To draw a 7 kg rack unit out of its frame, a technician pulls on two of these, each with up to 200 N. Each is held from behind by two M4 screws, 76.2 mm apart, which reach 6.5 mm past the panel's face. The frame's M6 screws, with heads up to 12 mm across, lie 18 mm to the side of the handle's centre line, and nothing may stand more than 40 mm ahead of the panel. The surface is wiped with isopropanol; 200 are needed a year.

A bow bent from flat bar needs no mould or die of its own, which suits 200 a year. The bar is 6063, 17 x 8 mm with round edges for the hand. It is bent soft, aged to T6, then tapped and anodised black.

The bow stands out 32 mm and leaves 24 mm behind the grip for fingers. The 68 mm between the legs suits three fingers better than four. At 17 mm wide, it clears the frame's screw heads by 3.5 mm.

A 200 N pull at mid-span gives at most 200 x 76.2 / 4 = 3,810 N·mm. The section has 146 mm³, so the stress is 26 MPa, far below yield.

The bends have a 14 mm radius on the centre line, which leaves 14 mm of straight leg. The holes are 11.5 mm deep with 9 mm of thread, so they end before the bend, and the screws use 6.5 mm of it.

The model, in build123d:

```python
"""Handle."""

from build123d import *

HANDLE_PITCH = 76.2
HANDLE_REACH = 28
HANDLE_R = 14
OVAL_W, OVAL_T = 17, 8
HANDLE_TAP, HANDLE_DRILL = 9, 11.5
M4_CORE = 3.3


def pair(pitch, middle=0):
    return [middle - pitch / 2, middle + pitch / 2]


def holes(plane, places, d, depth):
    """Round holes in the part being built, from a plane along its normal."""
    with BuildSketch(plane) as circles:
        with Locations(places):
            Circle(d / 2)
    extrude(circles.sketch, depth, mode=Mode.SUBTRACT)


low, high = pair(HANDLE_PITCH)
with BuildPart() as handle:
    with BuildLine(Plane.YZ):
        FilletPolyline((0, low), (-HANDLE_REACH, low), (-HANDLE_REACH, high), (0, high), radius=HANDLE_R)
    with BuildSketch(Plane.XZ):
        with Locations((0, low)):
            SlotOverall(OVAL_W, OVAL_T)
    sweep()
    holes(Plane.XZ, [(0, low), (0, high)], 4, HANDLE_TAP)
    holes(Plane.XZ, [(0, low), (0, high)], M4_CORE, HANDLE_DRILL)

result = handle.part
```
